A small slip clutch in a robot's brake needs a part that presses a friction lining against a steel wheel and turns with the hub. The hub's neck is Ø19.9 with two flats 18 mm apart; the lining, Ø30 outside and Ø20.4 inside, is glued to one face, and a Ø30 disc spring pushes on the other with 55 N. The clutch slips at 0.49 N·m, half of it through this lining. The part must slide along the hub as the linings wear, inside a Ø31 well, and may take up to 1.3 mm of the stack. 2,400 a year.

The washer has to pass 0.245 N·m to the hub and still slide on it. An opening with two flats does both without a key: Ø20.2, with 18.2 mm between the flats, 0.2 mm wider than the hub's. Each flat's end then carries about 0.245 / (2 × 0.0042) = 29 N, little for steel 1 mm thick.

The outside is Ø30, the size of lining and spring, which leaves 0.5 mm all round in the well. The spring presses at the rim, so the washer must reach that far to back the lining there.

The shape is flat, so it is laser cut from 1 mm stainless sheet, which needs no plating that could flake into the clutch. Tumbling takes off the burrs that would hold the washer off its lining or catch on the hub.

The part in FreeCAD (millimetres):

```python
"""Small thrust washer."""

import FreeCAD as App
import Part
from FreeCAD import Vector

THRUST_T = 1
THRUST_PLAY = 0.2
HUB_FLAT = 1

SMALL = dict(
    star_root=15,
    disc_d=26,
    hub_d=20,
)


def hub_flats(j):
    """Distance from the axis."""
    return j["hub_d"] / 2 - HUB_FLAT


def thrust_outline(j):
    """The hub's two flats drive it."""
    width = 2 * hub_flats(j) + THRUST_PLAY
    height = j["disc_d"]
    hole = Part.Face(Part.Wire(Part.makeCircle((j["hub_d"] + THRUST_PLAY) / 2)))
    hole = hole.common(Part.makePlane(width, height, Vector(-width / 2, -height / 2, 0)))
    outline = Part.Face(Part.Wire(Part.makeCircle(j["star_root"])))
    return outline.cut(hole).Faces[0]


j = SMALL

part = thrust_outline(j).extrude(Vector(0, 0, THRUST_T))

result = part
Part.show(result)
```
